A bracket is needed to carry a guide roller out from the side of a toy robot. Datum: the roller's axle, z = 0 on the robot's side plate, z outward. Millimetres.

1. Plate holes for two pins: (−17.5, 0) and (−15.8, 5.0). The pins have shanks 3.54 across and 11.5 long, and must reach at least 4 into the plate.
2. The roller's axle has the same shank. Only the bracket holds it, since there is no plate behind the datum.
3. A big ring turns past with its inner face at z 7.5. Its centre is at (−22.7, 13.9), and the face spans radii 41 to 49. The bracket should guide that face without rubbing all the time.
4. The same pair of holes, turned half round about the datum, is wanted for other toys in the range.
5. Pins are pushed in and drawn by hand, many times. A plate pin meets 20 to 30 N in each of its two holes, the bracket's and the plate's.
6. Two per robot, 400,000 a year.

The two hole pairs, half a turn apart, lead to an S of two equal lobes about the roller's axle. It looks the same after half a turn, so either end can go on the plate.

The body is 6.5 thick. Lands round the holes stand 0.6 higher, at z 7.1, which leaves 0.4 to the ring: they guide it only when it drifts. The 11.5 shanks then still reach 4.4 into the plate.

Each plate-pin hole grips on a land 0.6 long, 0.04 tight, and is relieved both ways, so the ABS stays elastic. The axle's hole has a 1.2 land, because nothing else holds that pin: with about twice the grip, 40 to 60 N, it holds as a plate pin's two holes do together.

Moulded solid, the lobes would sink and cool slowly. They are pocketed 2 deep from inboard and 3 from outboard, with a 1.5 web between and 1.2 walls round the edge. Part of the web is left open as a window. Straight walls, up to 3 deep in the pockets, would drag on the mould's cores, so pockets and window have 1° of draft. The pockets narrow toward the web. The window narrows outward, since its core stands on the inboard one, and it stays 0.2 inside the pockets' walls, so that it doesn't cut their draft away.

The part in CadQuery (millimetres):

```python
"""Link A. S-shaped: two lobes about the idler's axle, each with a pair of pin holes at its end."""

import math
import cadquery as cq

DRAFT = 1
DEEP_DRAFT = 0.6  # in the pin holes
DEEP_SLOPE = math.tan(math.radians(DEEP_DRAFT))
THIN = 1.2
LEAD_IN = 0.3
PIN_FIT = 0.04  # interference of the pins
LAND = 0.6
HOLE_D = 3.5  # the kit's pin hole
BOSS_D = 5.8
HOLE_LINK_LOW = (14.2, 22.2)
HOLE_LINK_HIGH = (11.2, 26.6)
LINK_ANGLE = 53
LINK_REACH = 17.5
LINK_T = 6.5
LINK_LAND = (5.6, 0.6)  # width and height round the holes; the outer land guides the ring's inboard face
LINK_POCKETS = (2, 3)  # inboard, outboard
LINK_WINDOW = ((7, 4.5), 7)
LINK_LEDGE = 0.2  # of web between the window and the pockets' walls, whose draft it so leaves whole


def polar(radius, angle, origin=(0, 0)):
    return (origin[0] + radius * math.cos(math.radians(angle)), origin[1] + radius * math.sin(math.radians(angle)))


IDLER = polar(LINK_REACH, LINK_ANGLE, HOLE_LINK_LOW)
LINK_HOLE = polar(
    math.dist(IDLER, HOLE_LINK_HIGH),
    math.degrees(math.atan2(IDLER[1] - HOLE_LINK_HIGH[1], IDLER[0] - HOLE_LINK_HIGH[0])) - LINK_ANGLE,
)


def pin_profile(below, above, land):
    """Radius and height along a pin hole: relieved and drafted both ways from its land at z = 0, with a lead-in on top."""
    radius, relief, run = HOLE_D / 2, (HOLE_D + PIN_FIT) / 2, land / 2 + LEAD_IN
    mouth = relief + (above - run) * DEEP_SLOPE
    return [(0, -below), (relief + (below - run) * DEEP_SLOPE, -below), (relief, -run), (radius, -land / 2), (radius, land / 2), (relief, run),
            (mouth, above - LEAD_IN), (mouth + LEAD_IN, above), (0, above)]


def round_hole(profile):
    """The room of a hole with that profile."""
    return cq.Workplane("XZ").polyline(profile).close().revolve(360, (0, 0, 0), (0, 1, 0))


def pin_hole(below, above, land=LAND):
    return round_hole(pin_profile(below, above, land))


lobe_r, boss_r, middle, (land_w, land_h) = (LINK_REACH + BOSS_D) / 2, BOSS_D / 2, LINK_T / 2, LINK_LAND
pair = ((LINK_HOLE[0] + LINK_REACH) / 2, LINK_HOLE[1] / 2)
pair_length = math.dist(LINK_HOLE, (LINK_REACH, 0))
pair_angle = math.degrees(math.atan2(-LINK_HOLE[1], LINK_REACH - LINK_HOLE[0]))

lobe = (
    cq.Workplane("XY")
    .moveTo(LINK_REACH, boss_r)
    .lineTo(0, boss_r)
    .tangentArcPoint((-boss_r, -boss_r))
    .tangentArcPoint((2 * lobe_r, 0))
    .tangentArcPoint((-boss_r, boss_r))
    .close()
    .val()
)


def pocket(inset=0):
    """The room between a lobe's wall and its bosses, less an inset all round."""
    return (
        cq.Sketch()
        .face(lobe.offset2D(-THIN - inset)[0])
        .push([(0, 0)])
        .circle(boss_r + inset, mode="s")
        .reset()
        .push([pair])
        .slot(pair_length, BOSS_D + 2 * inset, pair_angle, mode="s")
        .reset()
        .clean()
    )


def turned(part):
    """The part's twin on the other lobe."""
    return part.rotate((0, 0, 0), (0, 0, 1), 180)


recess = pocket()
window = pocket(LINK_LEDGE).push([LINK_WINDOW[0]]).circle(LINK_WINDOW[1], mode="i").reset().clean()

half = (
    cq.Workplane("XY", origin=(0, 0, middle))
    .placeSketch(cq.Sketch().face(lobe))
    .extrude(middle, both=True, taper=DRAFT)
)
link = half.union(turned(half))

for room in (
    cq.Workplane("XY").placeSketch(recess).extrude(LINK_POCKETS[0], taper=DRAFT),
    cq.Workplane("XY", origin=(0, 0, LINK_T)).placeSketch(recess).extrude(-LINK_POCKETS[1], taper=DRAFT),
    cq.Workplane("XY").placeSketch(window).extrude(LINK_T, taper=DRAFT),  # its core stands on the inboard one
):
    link = link.cut(room).cut(turned(room))

lands = (
    cq.Workplane("XY", origin=(0, 0, LINK_T))
    .circle(land_w / 2)
    .pushPoints([pair, (-pair[0], -pair[1])])
    .slot2D(pair_length + land_w, land_w, pair_angle)
    .extrude(land_h, taper=20)
)
link = link.union(lands)

link = link.cut(pin_hole(middle, middle + land_h, 2 * LAND).translate((0, 0, middle)))  # it holds the idler's axle alone
for x, y in ((LINK_REACH, 0), LINK_HOLE):
    hole = pin_hole(middle, middle + land_h).translate((x, y, middle))
    link = link.cut(hole).cut(turned(hole))

result = link
```
